This body is the centre of a six-rotor cargo drone, flown in rain: it joins the arms and landing gear and keeps the boards dry. From its centre, at the height of the arm axes, with y aft, six 32 mm arm tubes leave every 60°, the first along x, each starting at radius 90 with vertical M4 bolts at 104 and 128 through a tie plate at 22.5; the lid's foam lies at 23, with M3 screws at (±35, ±130) and (±108, ±31), a 140 mm power board at −17 on M3 posts at (±15, ±26), and the nose's leads, two screws and service hatch in the front face at 156. Below, leg fittings take M4 screws at (±81, ±66), (±98, ±50) and (±98, ±82), wires leave by one 20 and three 12 mm grommets, each arm lifts up to 160 N at radius 700, and 1,000 are needed yearly. Epoxy bonds and seals the tubes in their bores, the M4 screws and bolts through the floor have bonded seals under their heads, and a breather membrane covers the barometer's 4 mm vent.

Six arms, four legs and a dry room for boards suggest one piece, and 1,000 a year pays for its mould. Glass-filled nylon gives the stiffness.

Solid blocks round the tubes would sink and warp. Each socket is therefore a ribbed box with 3 mm ribs every 12 mm, moulded closed and then bored to 32.1 mm in one pass, so that all its ribs line up. If the socket alone took the arm's moment, 160 N × 558 mm over the 50 mm between inner rib and outer wall would make 1.8 kN, about 20 MPa on a 3 mm edge. The bolts relieve it by tying floor and plate into a couple 50 mm high. Their bosses stand on two of the ribs, cored at 3.2 and drilled to 4.1 for a close fit.

The sockets stop at radius 90, which leaves a well for the power board. Walls are 3 mm with 1° of draft. Lid and board screws go into M3 inserts, melted into the 4 mm holes of blind bosses, so they open no way for water.

CAD program (CadQuery, mm):

```python
"""Chassis."""

from math import cos, radians, sin, tan
import cadquery as cq

ARM_COUNT = 6
ARM_STEP = 360 / ARM_COUNT
DRAFT = 1  # mouldings
CORE_DRAFT = 0.6  # their ribs and bores
WALLS = [(0, 143), (45, 120), (10, 127), (60, 143), (40, 127), (90, 156)]
BODY_R, NOSE_Y = WALLS[0][1], -WALLS[-1][1]
RIM_Z, WAIST_Z, BELLY_Z = 23, -14, -28
BELLY_INSETS = [10, 10, 9, 10, 5, 1]
CHASSIS_WALL = 3
FLOOR_Z = BELLY_Z + CHASSIS_WALL
WELL_R = 90  # hexagonal well for the boards
WELL_TOP = 6
SOCKET_W, SOCKET_TOP, RIB = 38, 21, 3  # ribbed arm sockets
SOCKET_RIBS = [92, 104, 116, 128]
ROOT_BOLTS = SOCKET_RIBS[1::2]
ROOT_BOSS_TOP = 22.5
ROOT_HOLE = 4.1  # the bolts' holes, as drilled to fit
LEAD_IN = 0.6  # where a tube enters its socket
LEG_RIBS = [(83.5, 58), (64, 74)]  # where they start
FIN_PITCH = 8
QUARTERS = [(1, 1), (1, -1), (-1, 1), (-1, -1)]
CANOPY_SCREWS = [(sx * x, sy * y) for x, y in [(35, 130), (108, 31)] for sx, sy in QUARTERS]
MAIN_GROMMET, PORT_GROMMET, WINCH_GROMMET, DATA_GROMMET = (-4, 130), (77, -30), (19, 140), (-24, 142)
GROMMETS = [PORT_GROMMET, WINCH_GROMMET, DATA_GROMMET]
VENT = (-40, -45)  # lets the barometer breathe
NOSE_Z = 16
LAMP_X = 29
NOSE_SCREWS = [(-14, -5), (14, -5)]
NOSE_WAYS, NOSE_WAY_D = [(k * (LAMP_X - 2), -1) for k in (-1, 0, 1)], 9  # for the leads
HATCH_Z = -17
HATCH_WINDOW = (44, 11)
SERVICE_Y, SERVICE_SIZE = NOSE_Y + 7, (24, 12, 2 * (HATCH_Z - FLOOR_Z))  # USB-C socket behind the hatch
POWER_BOARD_Z = -17
POSTS = [(sx * 15, sy * 26) for sx in (1, -1) for sy in (1, -1)]
TUBE_D = 32
TUBE_SEAT = TUBE_D + 0.1
SPLAY = 20.5
LEG_Y = 66
SKID_X = 248
SKID_Z = -441
LEG_SPAN = (BELLY_Z - SKID_Z) / cos(radians(SPLAY))
HIP_X = SKID_X - LEG_SPAN * sin(radians(SPLAY))
HIP_SCREWS = [(-13, 0), (4, -16), (4, 16)]
X, Y, Z = cq.Vector(1, 0, 0), cq.Vector(0, 1, 0), cq.Vector(0, 0, 1)


def slope(angle):
    return tan(radians(angle))


def pin(at, way, d, length, draft=0):
    """A round boss or hole; it narrows by the draft."""
    if draft:
        return cq.Solid.makeCone(d / 2, d / 2 - length * slope(draft), length, cq.Vector(*at), way)
    return cq.Solid.makeCylinder(d / 2, length, cq.Vector(*at), way)


def at_points(points, shape):
    return cq.Workplane().pushPoints(points).eachpoint(lambda loc: shape.moved(loc))


def at_arms(shape):
    return cq.Workplane().polarArray(0, 0, 360, ARM_COUNT).eachpoint(lambda loc: shape.moved(loc))


def oblong(x0, x1, y0, y1):
    return [(x0, y0), (x1, y0), (x1, y1), (x0, y1)]


def both_sides(half):
    return half + [(-x, y) for x, y in reversed(half)]


def faceted(rows):
    """A solid with flat sides through polygons whose sides are parallel."""
    sides = [[a[k - 1], a[k], b[k], b[k - 1]] for a, b in zip(rows, rows[1:]) for k in range(len(a))]
    faces = [cq.Face.makeFromWires(cq.Wire.makePolygon(p, close=True)) for p in [rows[0], rows[-1], *sides]]
    return cq.Solid.makeSolid(cq.Shell.makeShell(faces))


def prism(xs, ys, plane, height, draft):
    """A rectangle drawn out from its plane; it narrows by the draft."""
    (x0, x1), (y0, y1) = sorted(xs), sorted(ys)
    rows = []
    for z in (0, height):
        by = abs(z) * slope(draft)
        corners = oblong(x0 + by, x1 - by, y0 + by, y1 - by)
        rows.append([plane.toWorldCoords((x, y, z)) for x, y in corners])
    return faceted(rows)


def level(z):
    return cq.Plane.XY(origin=(0, 0, z))


def plan(z, inset=0, more=(0,) * len(WALLS)):
    """The corners of the body at a height, with all walls moved in by inset and each by more."""
    lines = [(radians(a), d - inset - m) for (a, d), m in zip(WALLS, more)]
    quarter = [((d * sin(b) - e * sin(a)) / sin(b - a), (e * cos(a) - d * cos(b)) / sin(b - a)) for (a, d), (b, e) in zip(lines, lines[1:])]
    half = both_sides(quarter)
    return [cq.Vector(x, y, z) for x, y in half] + [cq.Vector(-x, -y, z) for x, y in half]


def hull(wall=0, top=RIM_Z):
    """The chassis' outer body, or the room inside a wall."""
    return faceted([plan(BELLY_Z + wall, wall, BELLY_INSETS), plan(WAIST_Z + wall / 2, wall + (RIM_Z - WAIST_Z) * slope(DRAFT)), plan(top, wall)])


def hip_holes():
    return [(s * (HIP_X + x), leg + y) for s in (1, -1) for leg in (-LEG_Y, LEG_Y) for x, y in HIP_SCREWS]


def rib(xs, ys, top):
    return prism(xs, ys, level(top), FLOOR_Z - 1 - top, -CORE_DRAFT)


def arm_socket():
    """A ribbed box that is bored for the root tube, with its side of the well"""
    socket = cq.Workplane(obj=rib((WELL_R + 0.5, BODY_R + 5), (-SOCKET_W / 2, SOCKET_W / 2), SOCKET_TOP))
    for near, far in zip(SOCKET_RIBS, [*SOCKET_RIBS[1:], BODY_R + 12]):
        socket = socket.cut(
            prism((near + RIB / 2, far - RIB / 2), (RIB - SOCKET_W / 2 - 1, SOCKET_W / 2 - RIB + 1), level(SOCKET_TOP), -60, CORE_DRAFT)
        )
    for r in ROOT_BOLTS:
        socket = socket.union(pin((r, 0, SOCKET_TOP), -Z, 10, SOCKET_TOP - FLOOR_Z + 1, -CORE_DRAFT))
        socket = socket.union(pin((r, 0, SOCKET_TOP), Z, 9.6, ROOT_BOSS_TOP - SOCKET_TOP, 3))
    for s in (1, -1):
        socket = socket.union(rib((WELL_R + 0.8, WELL_R + 2.5), (s * (SOCKET_W / 2 - 1), s * (WELL_R + 2.1) * slope(30)), WELL_TOP))
    return socket.val()


def chassis_ribs():
    ribs = cq.Workplane().union(at_arms(arm_socket()))
    for x, y in LEG_RIBS:
        for sx, sy in QUARTERS:
            ribs = ribs.union(rib((sx * x, sx * BODY_R), (sy * y - 1, sy * y + 1), WAIST_Z + 6))
    back = SERVICE_Y + SERVICE_SIZE[1] + 0.2
    ribs = ribs.union(rib((-SERVICE_SIZE[0] / 2, SERVICE_SIZE[0] / 2), (back, back + 2), WAIST_Z))  # takes the push on the service socket
    return ribs.intersect(hull(CHASSIS_WALL / 2))


def floor_holes(points, d):
    return cq.Workplane(origin=(0, 0, BELLY_Z)).pushPoints(points).circle(d / 2).extrude(CHASSIS_WALL)


def nose_openings():
    """Ways through the chassis' front wall for wires, screws and the hatch"""
    openings = cq.Workplane(
        obj=prism(
            (-HATCH_WINDOW[0] / 2, HATCH_WINDOW[0] / 2),
            (HATCH_Z - HATCH_WINDOW[1] / 2, HATCH_Z + HATCH_WINDOW[1] / 2),
            cq.Plane.XZ(origin=(0, NOSE_Y, 0)),
            -6,
            CORE_DRAFT,
        )
    )
    for x, z in NOSE_WAYS:
        openings = openings.union(pin((x, NOSE_Y - 1, NOSE_Z + z), Y, NOSE_WAY_D, 7, DRAFT))
    for x, z in NOSE_SCREWS:
        openings = openings.union(pin((x, NOSE_Y - 1, NOSE_Z + z), Y, 3.4, 7))
    return openings.cut(hull(CHASSIS_WALL, RIM_Z + 1))


def chassis_moulding():
    chassis = cq.Workplane(obj=hull())
    for k in range(-2, 3):  # fins under each arm
        y = k * FIN_PITCH
        fin = prism((BODY_R - 11, BODY_R - 1.2), (y - 1.5, y + 1.5), level(WAIST_Z), BELLY_Z + 1 - WAIST_Z, DRAFT)
        chassis = chassis.union(at_arms(fin))
    return (
        chassis.cut(hull(CHASSIS_WALL, RIM_Z + 1))
        .union(chassis_ribs())
        .union(at_points(CANOPY_SCREWS, pin((0, 0, RIM_Z), -Z, 8.5, RIM_Z - FLOOR_Z + 1, -DRAFT)))
        .cut(at_points(CANOPY_SCREWS, pin((0, 0, RIM_Z), -Z, 4, 7.5)))
        .cut(at_points(CANOPY_SCREWS, pin((0, 0, BELLY_Z), Z, 6, RIM_Z - BELLY_Z - 10, DRAFT)))
        .union(at_points(POSTS, pin((0, 0, POWER_BOARD_Z), -Z, 8.5, POWER_BOARD_Z - FLOOR_Z + 1, -DRAFT)))
        .cut(at_points(POSTS, pin((0, 0, POWER_BOARD_Z), -Z, 4, 7.5)))
        .cut(floor_holes(hip_holes(), 4.5))
        .cut(floor_holes([MAIN_GROMMET], 20))
        .cut(floor_holes([VENT], 4))
        .cut(floor_holes(GROMMETS, 12))
        .cut(nose_openings())
    )


def root_bolts():
    return [(r * cos(radians(ARM_STEP * k)), r * sin(radians(ARM_STEP * k))) for k in range(ARM_COUNT) for r in ROOT_BOLTS]


result = (
    chassis_moulding()
    .cut(at_arms(pin((WELL_R - 2, 0, 0), X, TUBE_SEAT, BODY_R - WELL_R + 8)))
    .cut(at_arms(pin((BODY_R, 0, 0), -X, TUBE_SEAT + 4 * LEAD_IN, 3 * LEAD_IN, 45)))
    .cut(cq.Workplane().pushPoints(root_bolts()).circle(ROOT_HOLE / 2).extrude(30, both=True))
)
```
